A quadcopter's camera tilts between two side plates. The pilot sets it by hand anywhere from 0 to 40 degrees, and it has to stay there in flight. Design the bush that sits in each plate; 600 a year.

Datum: the plate's outer face, on the pivot axis. The plate is 1.5 mm thick with an 8 mm hole. The camera's flat side lies 2.75 mm inboard of the datum and has an M2 thread 3.5 mm deep. An M2 x 5 button head screw, head 3.5 x 1.3 mm, goes in from outside and is both pivot and clamp; a nylon patch on its thread keeps it from turning in the camera. Outboard at least 4.5 mm are free before the propeller.

The camera weighs 2.5 g. A 50 g crash can twist it with about 6 mN m, shared by two bushes. The bush must stay in its plate when the screw is out, and should keep the screw's head from being struck.

Rubber squeezed against the camera gives friction without a spring or a ratchet. I choose silicone, pressed in a mould that parts under the flange.

The spigot is 8.6 mm in the 8 mm hole, so it stays put by itself; a 0.6 mm lead-in helps it enter. It runs 2.75 mm inboard and meets the camera's side. The flange, 10.6 mm across and 1.6 mm thick, stops it at the plate.

A cup 2 mm deep takes the screw's head. Under it remain 2.35 mm of rubber. Tightening by 0.35 mm squeezes that by 15%, leaves 3.0 mm of screw in the camera's 3.5 mm thread, and sinks the head about 1 mm below the flange's rim. The bore is 2.1 mm. The friction comes from the rubber against the camera and under the screw's head. The holding torque should be measured on the first pieces.

CAD program (CadQuery, mm):

```python
"""Camera insert. The flange lies on z = 0, the spigot passes down through the camera plate."""

import cadquery as cq

M2 = 2
CHEEK_X = 9
CHEEK_T = 1.5
PIVOT_HOLE_D = 8
CAMERA_W = 14
INSERT_D, INSERT_FLANGE, INSERT_CUP_D, INSERT_CUP, INSERT_LEAD = 10.6, 1.6, 6, 2, 0.6
INSERT_PRESS = 0.6
INSERT_SPIGOT = CHEEK_X + CHEEK_T / 2 - CAMERA_W / 2


bore, spigot, floor = M2 / 2 + 0.05, (PIVOT_HOLE_D + INSERT_PRESS) / 2, INSERT_FLANGE - INSERT_CUP
body = (
    cq.Workplane("XZ")
    .polyline([
        (bore, -INSERT_SPIGOT),
        (spigot - INSERT_LEAD, -INSERT_SPIGOT),
        (spigot, INSERT_LEAD - INSERT_SPIGOT),
        (spigot, 0),
        (INSERT_D / 2, 0),
        (INSERT_D / 2, INSERT_FLANGE),
        (INSERT_CUP_D / 2 + 0.3, INSERT_FLANGE),
        (INSERT_CUP_D / 2 - 0.3, floor),
        (bore, floor),
    ])
    .close()
    .revolve(360, (0, 0, 0), (0, 1, 0))
)

# cup floor, flange rim, cup mouth
body = body.edges(cq.selectors.RadiusNthSelector(1)).fillet(0.5)
body = body.faces(">Z").edges(cq.selectors.RadiusNthSelector(-1)).fillet(1)
body = body.faces(">Z").edges(cq.selectors.RadiusNthSelector(0)).fillet(0.6)

result = body
```
